Please design the worm that sits on a small DC motor's shaft and drives an acetal wheel. Datum: the point on the worm's axis nearest the wheel's axis; "back" is toward the motor. Sizes in mm.

The wheel has 23 teeth, normal module 1.75, pressure angle 20°, helix 10.1° right-hand, tip diameter 44, and teeth 3.3 thick at the pitch circle. Centres are 25.5 apart; we want 0.2 backlash and a single start.

The motor shaft is 8 across and ends 17.5 back, with a 3 mm cross hole 25 back. The motor's mounting wall is 32.5 back. In front, a bronze bush with a 5 bore runs from 7.5 to 13.5, where its seat has a floor.

It turns at 2100 rpm with 0.25 N m and 175 N of thrust, greased, two minutes in twenty. 60,000 a year.

A steel worm on acetal runs quietly, but its thread and journal must be hard and smooth, so I take 42CrMo4 and harden both. Bore, thread and journal are turned in one chucking, which keeps them in line.

The pitch diameter is 10 mm and the lead 5.58 mm. The wheel's teeth take 3.3 mm of that, and with 0.2 mm backlash the steel thread is left 2.1 mm thick.

Hub and thread are both 13.5 mm across. The hub ends 13 mm back, because at its underside the wheel's tip circle reaches 11.5 mm. Between hub and thread a 6 mm neck clears the wheel by about 1.5 mm and gives the thread tool its run-out. Torsion there is only about 6 MPa.

The bore is 14 mm deep, 0.5 mm more than the shaft enters, and a 3 mm pin goes through both. Its chamfer also takes the tailstock's centre. The journal, 4.95 mm, ends 0.7 mm short of the bush seat's floor, so the thrust stays on the motor.

CAD program (build123d, mm):

```python
"""Worm."""

from math import asin, atan, cos, degrees, pi, radians, tan
from build123d import *

SHAFT_D = 8
MODULE = 1.75
PRESSURE_ANGLE = 20
BACKLASH = 0.2
THICKENING = 0.5  # the acetal teeth take this much of the pitch from the steel thread
WORM_PITCH_D = 10
WORM_ROOT_D = 6.2
HELIX = degrees(asin(MODULE / WORM_PITCH_D))
FLANK = degrees(atan(tan(radians(PRESSURE_ANGLE)) / cos(radians(HELIX))))  # in the plane of the wheel
WORM_LEAD = pi * MODULE / cos(radians(HELIX))
WORM_D = WORM_PITCH_D + 2 * MODULE
WORM_ROOT_WIDTH = WORM_LEAD / 2 + THICKENING + BACKLASH - (WORM_PITCH_D - WORM_ROOT_D) * tan(radians(FLANK))
WORM_HUB, WORM_THREAD, WORM_TIP = (-31, -13), (-7, 6.5), 12.8  # from the wheel's axis
WORM_NECK_D, JOURNAL_D, WORM_BORE_DEPTH, WORM_CHAMFER = 6, 4.95, 14, 0.5
WORM_PIN_D = 3
WORM_PIN_X = -25
UP = (Align.CENTER, Align.CENTER, Align.MIN)


def turned(*points):
    """A solid of revolution about Z from (radius, z) corners."""
    with BuildPart() as body:
        with BuildSketch(Plane.XZ):
            Polygon(*points, align=None)
        revolve(axis=Axis.Z)
    return body.part


def thread_grooves(lead, root_d, crest_d, root_width, flank, start, end):
    """The turns of a right-hand groove between two heights; it crosses +X at z = 0."""
    root, top = root_d / 2, crest_d / 2 + 0.2
    half = root_width / 2 + (top - root) * tan(radians(flank))
    with BuildPart() as turn:
        with BuildLine() as path:
            Helix(lead, lead, root)
        with BuildSketch(Plane.XZ):
            Polygon((root, -root_width / 2), (top, -half), (top, half), (root, root_width / 2), align=None)
        sweep(path=path.line, is_frenet=True)
    return [Pos(0, 0, k * lead) * turn.part for k in range(int(start // lead), int(end // lead) + 1)]


r, neck, tip = WORM_D / 2, WORM_NECK_D / 2, JOURNAL_D / 2
(hub_end, hub_top), (start, end) = WORM_HUB, WORM_THREAD
with BuildPart() as worm:
    add(turned((0, start), (r, start), (r, end), (0, end)))
    add(thread_grooves(WORM_LEAD, WORM_ROOT_D, WORM_D, WORM_ROOT_WIDTH, FLANK, start - 3, end + 3), mode=Mode.SUBTRACT)
    add(turned((0, hub_end), (r, hub_end), (r, hub_top), (neck, hub_top), (neck, start), (0, start)))
    add(turned((0, end), (tip, end), (tip, WORM_TIP - 0.3), (tip - 0.3, WORM_TIP), (0, WORM_TIP)))
    with Locations((0, 0, hub_end)):
        Cylinder(SHAFT_D / 2, WORM_BORE_DEPTH, align=UP, mode=Mode.SUBTRACT)
        Cone(SHAFT_D / 2 + WORM_CHAMFER, SHAFT_D / 2, WORM_CHAMFER, align=UP, mode=Mode.SUBTRACT)
    with Locations(Plane.XZ), Locations((0, WORM_PIN_X)):
        Cylinder(WORM_PIN_D / 2, WORM_D + 1, mode=Mode.SUBTRACT)

result = worm.part
```
